This is the middle body of a mini helicopter servo, between two covers of 35 x 15 mm with 1.5 mm corners. It passes a 35.5 x 15.5 mm frame cut-out. Datum: middle of its underside, output end towards −x; its top is at z = 15.5.

- Motor, 12 mm across, at x = 6.95, from z = 2.5 to the top; its steady 1.7 W must reach the air.
- Sensor at x = −8.8, hanging 3.6 mm below the top; its ears span x = −15.8 to −1.2.
- Gear deck's locating spigot: 0.8 deep, 11.74 wide, from x = −15.97, with a nose reaching x = 0.9.
- Circuit board 26.6 x 12.8 x 0.8, centred, top face at z = 2.2, solder joints above it.
- Lead grommet at the −x end: neck 5.2 wide, inner flange 7 wide, both 2.2 high when closed.
- Lower cover's locating lip: 26.94 x 13.14 outside, up to z = 0.6.
- Four M1.6 screws right through at (±15.2, ±5.2).
- 3,000 a year.

Heat and the narrow cut-out decide this part. I mill it from 6061-T6, which conducts well and needs no die at 3,000 a year.

The motor seat is a 12.05 mm through bore, so only 0.025 mm of air a side lies between can and case. That leaves 1.48 mm of side wall. Towards +x a 6.4 mm wide pocket opens the bore, so over 64° of its round the can has no wall close by. Five grooves, 1.2 mm wide at 2.3 mm pitch, add cooling surface. They are 0.7 mm deep along sides and ends, leaving 0.78 mm beside the motor, but only 0.3 mm round the corners, where the screws run.

The sensor pocket is 11.8 mm wide and guides the deck's spigot with 0.03 mm a side. The wall between pocket and motor is cut down by 1 mm to let the spigot's nose through. From below, a 2.2 mm recess takes the board and the lower cover's lip. A further 0.4 mm inside its rim clears the solder, so the board bears on its bare edge. A bay and a 5.2 mm notch at the end hold the grommet.

The part in CadQuery (millimetres):

```python
"""Middle case."""

import cadquery as cq

LENGTH, WIDTH, CORNER_R = 35, 15, 1.5
MIDDLE_H = 15.5
SEAM_BREAK = 0.15  # edge break each side of a seam
LEAD_IN = 0.3
WALL = 0.8
SCREW_X, SCREW_Y = 15.2, 5.2  # case screws
SCREW_CLEAR = 1.8
SCREW_PLACES = [(sx * SCREW_X, sy * SCREW_Y) for sx, sy in ((-1, -1), (1, -1), (1, 1), (-1, 1))]
POST = 18.2  # |x| + |y| along the slanted faces of the two screw posts at the output end
POCKET_R = 2.1
MESH_1 = (0.3, 8, 39, 0.8)
MESH_4 = (0.4, 12, 31, 3)
SHIFT = 0.5
OUTPUT_SHIFT = -0.25  # profile shift of the output gear, in modules; with SHIFT it helps to set how far the motor lies from the output
OUTPUT_X = -8.8
PIN_B_X = OUTPUT_X + MESH_4[0] * ((MESH_4[1] + MESH_4[2]) / 2 + SHIFT + OUTPUT_SHIFT)
MOTOR_X = PIN_B_X + MESH_1[0] * (MESH_1[1] + MESH_1[2]) / 2  # the motor's axis
GROOVES, GROOVE_Z, GROOVE_PITCH, GROOVE_W = 5, 2.8, 2.3, 1.2
GROOVE_DEPTH, FIN_DEPTH = 0.3, 0.7  # all round, and between the screw posts
FIN_SIDE, FIN_END, FIN_RUNOUT_R = 10.8, 3.2, 4  # half lengths at full depth
SEAT_D = 12.05
POCKET_X, POCKET_Y, END_POCKET_Y, SADDLE_DEPTH = 16, 5.9, 3.2, 1
TRAY_X, TRAY_Y, TRAY_R, TRAY_DEPTH = 13.5, 6.6, 1.1, 2.2  # the board's recess
HEADROOM_X, HEADROOM_DEPTH = 12.8, 0.4  # the board bears on its bare rim only
BAY_X, BAY_Y = 16.6, 3.5  # room for the grommet's flange
SPIGOT_END_X = -2
MOTOR_D = 12
NECK_W = 5.2


def box_corners(x0, x1, half):
    """Corners (x, y) of a rectangle about the centre plane, anticlockwise."""
    return [(x0, -half), (x1, -half), (x1, half), (x0, half)]


def mirrored(near):
    """A whole outline from its corners on the -y side."""
    return near + [(x, -y) for x, y in reversed(near)]


BODY = box_corners(-LENGTH / 2, LENGTH / 2, WIDTH / 2)
POT_POCKET = mirrored([(-POCKET_X, POCKET_X - POST), (POCKET_Y - POST, -POCKET_Y), (MOTOR_X - MOTOR_D / 2 - WALL, -POCKET_Y)])
SADDLE = box_corners(SPIGOT_END_X - POCKET_R, MOTOR_X, END_POCKET_Y)
END_POCKET = box_corners(MOTOR_X, POCKET_X, END_POCKET_Y)
TRAY = box_corners(-TRAY_X, TRAY_X, TRAY_Y)
HEADROOM = box_corners(-HEADROOM_X, HEADROOM_X, POCKET_Y)
BAY = box_corners(-BAY_X, -TRAY_X + 2 * TRAY_R, BAY_Y)


def block(corners, r, height, z=0):
    """Upright block on an outline with rounded corners, from a height."""
    return cq.Workplane("XY", origin=(0, 0, z)).polyline(corners).close().extrude(height).edges("|Z").fillet(r)


case = block(BODY, CORNER_R, MIDDLE_H).faces("|Z").edges().chamfer(SEAM_BREAK)

# Cooling grooves: shallow all round, deeper between the screw posts
core = box_corners(-LENGTH / 2 + GROOVE_DEPTH, LENGTH / 2 - GROOVE_DEPTH, WIDTH / 2 - GROOVE_DEPTH)
side_fins = (
    cq.Workplane("XY")
    .rarray(1, WIDTH + 2 * (FIN_RUNOUT_R - FIN_DEPTH), 1, 2)
    .slot2D(2 * (FIN_SIDE + FIN_RUNOUT_R), 2 * FIN_RUNOUT_R)
    .extrude(GROOVE_W)
)
end_fins = (
    cq.Workplane("XY")
    .rarray(LENGTH + 2 * (FIN_RUNOUT_R - FIN_DEPTH), 1, 2, 1)
    .slot2D(2 * (FIN_END + FIN_RUNOUT_R), 2 * FIN_RUNOUT_R, 90)
    .extrude(GROOVE_W)
)
groove = (
    cq.Workplane("XY")
    .rect(LENGTH + 2, WIDTH + 2)
    .extrude(GROOVE_W)
    .cut(block(core, CORNER_R - GROOVE_DEPTH, GROOVE_W))
    .union(side_fins)
    .union(end_fins)
)
for k in range(GROOVES):
    case = case.cut(groove.translate((0, 0, GROOVE_Z + k * GROOVE_PITCH)))

# Motor seat, sensor pocket, a saddle in the wall between them for the deck's spigot, and screw holes
top = cq.Workplane("XY", origin=(0, 0, MIDDLE_H))
pocket_rim = cq.selectors.BoxSelector(
    (-POCKET_X - 0.1, -POCKET_Y - 0.1, MIDDLE_H - 0.1),
    (MOTOR_X - MOTOR_D / 2 - WALL + 0.1, POCKET_Y + 0.1, MIDDLE_H + 0.1),
    boundingbox=True,
)
case = (
    case.copyWorkplane(top)
    .pushPoints([(MOTOR_X, 0)])
    .cskHole(SEAT_D, SEAT_D + 2 * LEAD_IN, 90)
    .cut(block(POT_POCKET, POCKET_R, MIDDLE_H))
    .edges(pocket_rim)
    .chamfer(LEAD_IN)
    .cut(block(END_POCKET, POCKET_R, MIDDLE_H))
    .cut(block(SADDLE, POCKET_R, SADDLE_DEPTH, MIDDLE_H - SADDLE_DEPTH))
    .copyWorkplane(top)
    .pushPoints(SCREW_PLACES)
    .hole(SCREW_CLEAR)
)

# Recess for the board, and the grommet's bay and notch
neck = cq.Workplane("XY", origin=(-LENGTH / 2, 0, 0)).box(NECK_W, NECK_W, TRAY_DEPTH, centered=(True, True, False))
case = (
    case.cut(block(TRAY, TRAY_R, TRAY_DEPTH))
    .cut(block(HEADROOM, POCKET_R, TRAY_DEPTH + HEADROOM_DEPTH))
    .cut(block(BAY, TRAY_R, TRAY_DEPTH))
    .cut(neck)
)

result = case
```
